This lug is the fixed half of a hinge on which a robot's 9 kg brush head swings, one on each side. From the axis of the 12 mm hinge pin, its mounting foot lies 65 mm to the rear. The head's lug turns 1 mm outside its outer face; a 5 mm dowel on that lug, 13.5 mm from the axis, enters 3 mm into this part and must stop the head when folded up, 104° from the rearward direction. The dowel lies on the line from the axis to the head, which points 24° below forwards at work and when the head is fitted from the front; folding up turns it by 100°. A locking plunger with an M8 × 1 thread goes in 13.5 mm behind the axis. On the head's side, screw heads sweep past 27 mm from the axis. The lug carries 115 N forwards and 44 N down. We make 800 a year, and both sides should use the same part.

A flat plate does this: 10 mm 6061-T6, laser-cut, with a nose of 20 mm radius that stays 7 mm clear of the passing screw heads. The pin's hole is reamed to 12 mm. Two M5 threads in the rear edge, 20 mm apart, take the foot.

The fold stop is a curved groove milled into the outer face, 6 mm wide and 3.5 mm deep on a 13.5 mm radius. The dowel runs in it and meets its end at 104°. The groove is as long below the centre line as above, so one lug serves left and right. A 17 mm wide mouth opens it through the nose, so the dowel can enter when the head is offered up.

The M8 × 1 hole goes right through, with 3.5 mm of metal between it and the pin's hole.

The part in CadQuery (millimetres):

```python
"""Chassis lug."""

import math
import cadquery as cq

BODY_X = 293
RAIL_W = 20
SLOT_OFF = 10
RAIL_FACE = -BODY_X - RAIL_W
SLOTS = (-SLOT_OFF, SLOT_OFF)
HINGE_X, TILT = -384, 24
HEAD_UP = 100
FOOT = (50, 40, 6)
LUG_T = 10
PIN_D = 12
CHASSIS_LUG = (RAIL_FACE - FOOT[2] - HINGE_X, 20)

TAP_D, TAP_PITCH, TAP_DEPTH = 5, 0.8, 13

FOLD_R = 13.5
FOLD_DOWEL = (5, 10)
FOLD_GROOVE = (6, 3.5)
FOLD_MOUTH = 17
FOLD_ANGLE = 180 + TILT - HEAD_UP  # between the two lugs
LOCK_D = 8


def lug(reach, radius):
    """Its foot lies toward +x, and its outboard face toward +z."""
    return (
        cq.Workplane("XY")
        .moveTo(0, -radius)
        .lineTo(reach, -radius)
        .lineTo(reach, radius)
        .lineTo(0, radius)
        .threePointArc((-radius, 0), (0, -radius))
        .close()
        .extrude(LUG_T / 2, both=True)
    )


def fold_groove():
    """The dowel's groove; it is as long below as above, so that one lug suits both sides."""
    width, depth = FOLD_GROOVE
    start = math.radians(FOLD_ANGLE) + (width - FOLD_DOWEL[0]) / 2 / FOLD_R
    c, s = math.cos(start), math.sin(start)
    inner, outer = FOLD_R - width / 2, FOLD_R + width / 2
    end_x = FOLD_R * c + width / 2 * s
    end_y = FOLD_R * s - width / 2 * c
    return (
        cq.Workplane("XY", origin=(0, 0, LUG_T / 2))
        .moveTo(outer * c, outer * s)
        .threePointArc((-outer, 0), (outer * c, -outer * s))
        .threePointArc((end_x, -end_y), (inner * c, -inner * s))
        .threePointArc((-inner, 0), (inner * c, inner * s))
        .threePointArc((end_x, end_y), (outer * c, outer * s))
        .close()
        .extrude(-depth)
    )


def tapped_hole(at):
    """Blind tapped hole running toward -x, with its core drilled deeper."""
    core = TAP_D - TAP_PITCH
    depth = TAP_DEPTH + 2 * TAP_PITCH + 0.3 * core
    tip = core / 2 / math.tan(math.radians(59))
    return (
        cq.Workplane("XY", origin=at)
        .polyline([
            (0, 0),
            (0, TAP_D / 2),
            (-TAP_DEPTH, TAP_D / 2),
            (-TAP_DEPTH, core / 2),
            (tip - depth, core / 2),
            (-depth, 0),
        ])
        .close()
        .revolve(360, (0, 0, 0), (1, 0, 0))
    )


# the dowel enters here when the head is pinned on
mouth = (
    cq.Workplane("XY", origin=(0, 0, LUG_T / 2))
    .center(1 - FOLD_R - FOLD_R / 2, 0)
    .rect(FOLD_R, FOLD_MOUTH)
    .extrude(-FOLD_GROOVE[1])
)

pin_and_lock = (
    cq.Workplane("XY")
    .circle(PIN_D / 2)
    .moveTo(FOLD_R, 0)
    .circle(LOCK_D / 2)
    .extrude(LUG_T, both=True)
)

result = lug(*CHASSIS_LUG).cut(fold_groove().union(mouth)).cut(pin_and_lock)
for y in SLOTS:
    result = result.cut(tapped_hole((CHASSIS_LUG[0], y, 0)))
```
